Customers carry our servo by its lead, and the solder joints inside must not feel it. This piece guides the lead through the end wall, holds it against a 15 N tug and keeps it from kinking at the edge.

The lead is a flat ribbon of three 1.3 mm cores, side by side. The opening in the wall is 5.6 mm wide and 3.0 mm high, with 0.5 mm corner radii at the bottom, and the wall is 1.3 mm thick. The opening is split: the lower shell has a notch, and the upper shell closes it from above, so the piece can be laid in sideways and may be squeezed.

There is 2.5 mm of room inside the wall and 6 mm outside. It sees indoor dust and some damp. 200,000 a year, fitted by hand.

A soft piece can do all three jobs: guide the cores, grip them and bend with them. TPE is flexible and injection moulds like a plastic.

The neck in the wall is 5.6 mm wide but 3.4 mm high, so closing the 3.0 mm opening squeezes it by 0.4 mm onto the lead. The slot through it is 3.75 × 1.15 mm for cores that measure 3.9 × 1.3, so it is already tight before that.

A flange of 7.0 × 4.2 mm on each side of the wall is larger than the opening by 0.7 mm at each side and 0.6 mm above and below. Pull is taken by the inner flange. Whether grip and flange hold 15 N has to be tested.

Outside, a 3.6 mm nose tapers to 5.6 × 3.0 mm. Two grooves let it bend in a curve. The mould parts along the middle, and one side core forms the slot.

CAD program (CadQuery, mm):

```python
"""Strain relief. The origin is the middle of the opening, at the end wall's outer face; +y points out of the case, and the neck, at -y, sits in the lower shell's notch."""

import cadquery as cq

LENGTH = 41.3
SMALL_R = 0.2
WALL = 1.3
LIP_PLAY = 0.1
CORE_D = 1.3
RELIEF_NECK = (5.6, 3.0)
RELIEF_FLANGE = (7.0, 4.2)
RELIEF_TIP = (5.6, 3.0)
RELIEF_FLANGE_T, RELIEF_NOSE_L, RELIEF_GROOVE, RELIEF_GROOVE_W, RELIEF_NECK_R, RELIEF_R = 1.1, 3.6, 0.3, 0.5, 0.5, 1.2
RELIEF_GRIP, RELIEF_SQUEEZE = 0.15, 0.4  # its slot is tight on the cores, and the case squeezes its neck onto them


def rounded_rect(width, height, radius):
    """A centred rectangle with rounded corners."""
    return cq.Sketch().rect(width, height).vertices().fillet(radius)


def lead_slot():
    """The section of the way for the three cores, side by side; it squeezes them."""
    return cq.Workplane("XZ").slot2D(3 * CORE_D - RELIEF_GRIP, CORE_D - RELIEF_GRIP)


relief = (
    cq.Workplane("XZ")
    .placeSketch(rounded_rect(RELIEF_NECK[0], RELIEF_NECK[1] + RELIEF_SQUEEZE, RELIEF_NECK_R))
    .extrude(WALL + LIP_PLAY)
)
for offset in (-RELIEF_FLANGE_T, WALL + LIP_PLAY):
    flange = (
        cq.Workplane("XZ")
        .workplane(offset=offset)
        .placeSketch(rounded_rect(*RELIEF_FLANGE, RELIEF_NECK_R + RELIEF_GROOVE))
        .extrude(RELIEF_FLANGE_T)
    )
    relief = relief.union(flange)

# Tapered nose with two grooves that let it bend
nose = (
    cq.Workplane("XZ")
    .workplane(offset=-RELIEF_FLANGE_T)
    .placeSketch(
        rounded_rect(*(size - 2 * SMALL_R for size in RELIEF_FLANGE), RELIEF_R),
        rounded_rect(*RELIEF_TIP, RELIEF_R).moved(cq.Location((0, 0, -RELIEF_NOSE_L))),
    )
    .loft()
)
relief = relief.union(nose)
for k in (1, 2):
    plane = cq.Workplane("XZ", origin=(0, RELIEF_FLANGE_T + RELIEF_NOSE_L * k / 3, 0))
    core = plane.placeSketch(
        rounded_rect(*(size + (2 - k) * RELIEF_GROOVE - 0.1 for size in RELIEF_TIP), RELIEF_R)
    ).extrude(RELIEF_GROOVE_W)
    groove = plane.rect(*RELIEF_FLANGE).extrude(RELIEF_GROOVE_W).cut(core)
    relief = relief.cut(groove)
relief = relief.cut(lead_slot().extrude(LENGTH / 4, both=True))

result = relief
```
